The base holds a 19 kg robot arm on a stand. Heights count from the stand's face. Four M8 screws with 16 mm washers sit on a 132 mm circle at 45° to the axes, and two 8 mm pins on the same circle at 0° and 180°. The first joint's 118 mm flange lies 94 mm up. It has a 90 mm spigot, screw heads reaching 7 mm below its face, sixteen M4 screws on a 100 mm circle that reach 7.2 mm into the base, and two 4 mm keys at 0° and 160°. The M4 screws stand every 20° from 14.5° on, save at 154.5° and 354.5°, beside the keys.

An M16 connector with a hexagon 20 mm across its corners enters at 90°, 15 mm up. A 120 mm cover closes the underside with eight M3 screws on a 113 mm circle; cover and heads need 3.7 mm above the stand. The arm tips and twists the base with up to 250 N m. It is sprayed with coolant and in plain sight; 600 a year.

Nearly everything here is round, so I turn it from thick 6061-T6 tube and mill the rest. That needs no casting die for 600 pieces. It is polished and plated against coolant.

The foot is 150 mm across and flares in to 118 mm to meet the joint. Tipping over the foot's edge at 250 N m pulls the farthest M8 screw with about 1.1 kN, which is little for that size. Each screw stands in an open pocket with a floor 25 mm up, undercut to 17 mm for the washer. The inside is 102 mm across, which leaves 6.5 mm of wall behind the undercuts.

At the top the bore narrows to 90 mm for 14 mm of height. That ring centres the spigot, clears the screw heads, and keeps the M4 holes, drilled 10.7 mm deep, closed at the bottom. Below, a recess 4.5 mm deep takes the cover, with an O-ring groove inside the screw circle.

The part in CadQuery (millimetres):

```python
"""Base."""

import math
import cadquery as cq

SHOULDER_HEIGHT = 163
KEY_PRESS = 0.025  # a side: a link's keyways are this much narrower than its h9 keys, which nothing else keeps in
EDGE, LEAD_IN = 0.3, 0.5
PITCH = {2: 0.4, 2.5: 0.45, 3: 0.5, 4: 0.7, 6: 1, 8: 1, 16: 1.5}
CLEAR = {2: 2.4, 2.5: 2.9, 3: 3.4, 4: 4.5, 8: 9}
CAPTIVE = {3: (6, 0.6), 4: (8, 0.8)}  # ISO 10673 type S, the hardened washer that is captive under such a head: across, thick
TAP_LEAD, RUN_OUT = 2, 3  # pitches of thread past a screw's tip, and of drilled hole under that
FLANGE = 4
PORT_RING = 13
GROOVE_WIDTH = 1.5
GROOVE_DEPTH = 0.8


class Size:
    """One joint size: its named sizes, and those that follow from them."""

    def __init__(self, r, port_z, gear_r, bolt, pilot_r, seam_places, seam_start, twist, key_angles, seam_key, seam_screw):
        self.r, self.port_z = r, port_z
        self.gear_r, self.bolt, self.pilot_r = gear_r, bolt, pilot_r
        self.seam_places, self.seam_start, self.twist = seam_places, seam_start, twist
        self.key_angles, self.seam_key, self.seam_screw = key_angles, seam_key, seam_screw
        self.seam_r = (self.pilot_r + self.gear_r) / 2


LARGE = Size(
    r=59, port_z=69, gear_r=55, bolt=4, pilot_r=45,
    seam_places=18, seam_start=-5.5, twist=9, key_angles=(0, 160), seam_key=(4, 8), seam_screw=12)
BASE_HEIGHT = SHOULDER_HEIGHT - LARGE.port_z
FOOT_R, FOOT_BOLT_R, FOOT_BOLT = 75, 66, 8
FOOT_FLARE = ((29, 38), (61, 50))  # height and radius of the flare's two bends
POCKET_Z, POCKET_R, POCKET_NOSE, POCKET_FLARE = 25, 66.2, 7, 42
WASHER_SEAT, WASHER_ROOM = 17, 2  # undercut in each pocket for an ISO 7089 M8 washer
BASE_ROOM_R, FOOT_PIN, FOOT_PIN_DEPTH = 51, 8, 10
COVER_R, COVER, COVER_RECESS, COVER_RING_R, COVER_SCREW_R, COVER_SCREWS = 60, 2, 4.5, 53, 56.5, 8
INLET_Z = 15
INLET_FACE = 73.5
INLET_SEAT = 21
INLET_THREAD = 16
UP, DOWN = 1, -1


def polar(radius, angle):
    return radius * math.cos(math.radians(angle)), radius * math.sin(math.radians(angle))


def at_angles(radius, angles):
    return [polar(radius, angle) for angle in angles]


def spaced(count, start=0):
    return [start + 360 * k / count for k in range(count)]


def seam_angles(j):
    """A key takes the place of a screw that would stand beside it. Two keys are not quite opposite, so that the seam goes together one way only."""
    return [angle for angle in spaced(j.seam_places, j.seam_start) if all(abs(angle - key) > j.twist for key in j.key_angles)]


def seam_holes(j):
    return at_angles(j.seam_r, seam_angles(j))


def tapped(thread, engaged):
    return engaged + TAP_LEAD * PITCH[thread]


def seam_thread(j):
    return tapped(j.bolt, j.seam_screw - FLANGE - CAPTIVE[j.bolt][1])


def drilled(thread, depth):
    return depth + RUN_OUT * PITCH[thread]


def level(z):
    return cq.Workplane("XY", origin=(0, 0, z))


def bore(points, z, way, diameter, depth):
    return level(z).pushPoints(points).circle(diameter / 2).extrude(way * depth)


def tap(points, z, way, thread, depth):
    return bore(points, z, way, thread, depth).union(
        bore(points, z, way, thread - PITCH[thread], drilled(thread, depth)))


def ream(points, z, way, diameter, depth):
    return bore(points, z, way, diameter, depth).union(bore(points, z, way, diameter - 0.2, depth + 1))


def base_body():
    (low, low_radius), (high, high_radius) = FOOT_FLARE
    turn = math.atan2(FOOT_R - LARGE.r, high - low)
    low_bend, high_bend = low_radius * math.tan(turn / 2), high_radius * math.tan(turn / 2)
    inward, upward = math.sin(turn), math.cos(turn)
    room_top = BASE_HEIGHT - PORT_RING - 1
    recess_r = COVER_R + 0.3
    return (
        cq.Workplane("XZ")
        .moveTo(recess_r, EDGE)
        .lineTo(recess_r + EDGE, 0)
        .lineTo(FOOT_R - 1, 0)
        .lineTo(FOOT_R, 1)
        .lineTo(FOOT_R, low - low_bend)
        .tangentArcPoint((FOOT_R - low_bend * inward, low + low_bend * upward), relative=False)
        .lineTo(LARGE.r + high_bend * inward, high - high_bend * upward)
        .tangentArcPoint((LARGE.r, high + high_bend), relative=False)
        .lineTo(LARGE.r, BASE_HEIGHT - EDGE)
        .lineTo(LARGE.r - EDGE, BASE_HEIGHT)
        .lineTo(LARGE.pilot_r + LEAD_IN, BASE_HEIGHT)
        .lineTo(LARGE.pilot_r, BASE_HEIGHT - LEAD_IN)
        .lineTo(LARGE.pilot_r, room_top)
        .lineTo(BASE_ROOM_R, room_top)
        .lineTo(BASE_ROOM_R, COVER_RECESS + EDGE)
        .lineTo(BASE_ROOM_R + EDGE, COVER_RECESS)
        .lineTo(recess_r, COVER_RECESS)
        .close()
        .revolve(360, (0, 0, 0), (0, 1, 0))
    )


def pocket_outline():
    """A bolt pocket on +x, seen from above: mouth, the two ends of its round nose, mouth."""
    x, y = polar(POCKET_NOSE, 90 + POCKET_FLARE)
    nose = POCKET_R + x, y
    x, y = polar(24, POCKET_FLARE)
    mouth = nose[0] + x, nose[1] + y
    return [mouth, nose, (nose[0], -nose[1]), (mouth[0], -mouth[1])]


def cover_holes():
    return at_angles(COVER_SCREW_R, spaced(COVER_SCREWS, 180 / COVER_SCREWS))


COVER_THREAD = tapped(3, 8 - COVER)

mouth, nose, other_nose, other_mouth = pocket_outline()
pocket = (
    level(POCKET_Z)
    .moveTo(*other_nose)
    .lineTo(*other_mouth)
    .lineTo(*mouth)
    .lineTo(*nose)
    .threePointArc((POCKET_R - POCKET_NOSE, 0), other_nose)
    .close()
    .extrude(BASE_HEIGHT)
)

base = base_body()
for angle in spaced(4, 45):
    base = base.cut(pocket.rotate((0, 0, 0), (0, 0, 1), angle))
# the floors' outer edges
base = base.edges().filter(lambda e: abs(e.Center().z - POCKET_Z) < 1e-3 and e.Length() > 20).chamfer(EDGE)

foot_bolts = at_angles(FOOT_BOLT_R, spaced(4, 45))
base = (
    base
    .cut(bore(foot_bolts, POCKET_Z, DOWN, CLEAR[FOOT_BOLT], POCKET_Z))
    .cut(bore(foot_bolts, POCKET_Z, UP, WASHER_SEAT, WASHER_ROOM))
    .cut(ream(at_angles(FOOT_BOLT_R, spaced(2)), 0, UP, FOOT_PIN, FOOT_PIN_DEPTH))  # locating holes
    .cut(tap(cover_holes(), COVER_RECESS, UP, 3, COVER_THREAD))
)

# a face groove for an O-ring
base = base.cut(
    level(COVER_RECESS)
    .circle(COVER_RING_R + GROOVE_WIDTH / 2)
    .circle(COVER_RING_R - GROOVE_WIDTH / 2)
    .extrude(GROOVE_DEPTH)
)

# holes for the seam screws, and keyways whose flanks grip the DIN 6885 keys
base = base.cut(tap(seam_holes(LARGE), BASE_HEIGHT, DOWN, LARGE.bolt, seam_thread(LARGE)))
key_width, key_length = LARGE.seam_key
keyway = (
    level(BASE_HEIGHT)
    .moveTo(LARGE.seam_r, 0)
    .slot2D(key_length, key_width - 2 * KEY_PRESS)
    .extrude(-key_width / 2)
)
for angle in LARGE.key_angles:
    base = base.cut(keyway.rotate((0, 0, 0), (0, 0, 1), angle))

inlet = cq.Workplane("XZ", origin=(0, INLET_FACE, INLET_Z))
base = (
    base
    .cut(inlet.circle(INLET_SEAT / 2).extrude(-3))
    .cut(inlet.circle(INLET_THREAD / 2).extrude(INLET_FACE - BASE_ROOM_R + 2))
)

result = base
```
